Sliding blades sweep the gas round the first chamber of an oil-sealed vacuum pump. Two blades of one design share a slot through the rotor, back to back.

- Chamber: iron, 60 mm bore, 54 mm between its end plates.
- Rotor: 47.97 mm diameter, 1,400 rpm, axis 6 mm off the bore's centre. The slot is 6 mm wide and passes through the rotor's axis.
- Motion: each blade slides 12 mm out and back every turn, with its tip on the bore.
- Springs: two between the blades, 3.2 mm outside, working between 26.65 and 28 mm long.
- Load: one atmosphere on one side of the part that stands out of the slot.
- Surroundings: oil film, water vapour, 5 °C at a cold start to 80 °C in use. The blade must not jam between the plates when hot and damp.
- Quantity: 10,000 a year.

Phenolic laminate is light, slides well on oiled iron and mills cleanly from sheet. It swells more than iron when hot and damp, so the vane is 53.86 mm long, 0.14 mm less than the chamber. At 5.94 mm thick it has 0.06 mm of play in the slot.

The height is 28 mm. Fully out, 16 mm stays in the slot as a guide. With both vanes level their roots come within 2.65 mm of each other, so there is little height left to gain.

The vane leans up to 12.8° from square to the bore, so the tip is rounded to 3 mm radius and keeps a line of contact.

Two spring pockets, 3.5 mm across and 36 mm apart, leave walls of 1.2 mm. They are 12 mm deep and end inside the slot, so the bending falls on solid laminate. The load is 0.101 × 12 × 53.86 = 65 N. On a 6 mm lever and 317 mm³ that is 1.2 MPa.

The part in build123d (millimetres):

```python
"""Long vane."""

from build123d import *

FIRST_L = 54
VANE_T, VANE_H, POCKET_D, POCKET_DEPTH, SPRING_PITCH = 6, 28, 3.5, 12, 36
VANE_PLAY = 0.06
LONG_VANE_L = FIRST_L - 0.14
UP = (Align.CENTER, Align.CENTER, Align.MIN)
length = LONG_VANE_L
springs = 2

with BuildPart() as blade:
    Box(length, VANE_T - VANE_PLAY, VANE_H - VANE_T / 2, align=UP)
    with BuildSketch(Plane.YZ), Locations((0, VANE_H - VANE_T / 2)):
        Circle(VANE_T / 2)
        Rectangle(VANE_T - VANE_PLAY, VANE_H, mode=Mode.INTERSECT)
    extrude(amount=length / 2, both=True)
    with GridLocations(SPRING_PITCH, 0, springs, 1):
        Cylinder(POCKET_D / 2, POCKET_DEPTH, align=UP, mode=Mode.SUBTRACT)

result = blade.part
```
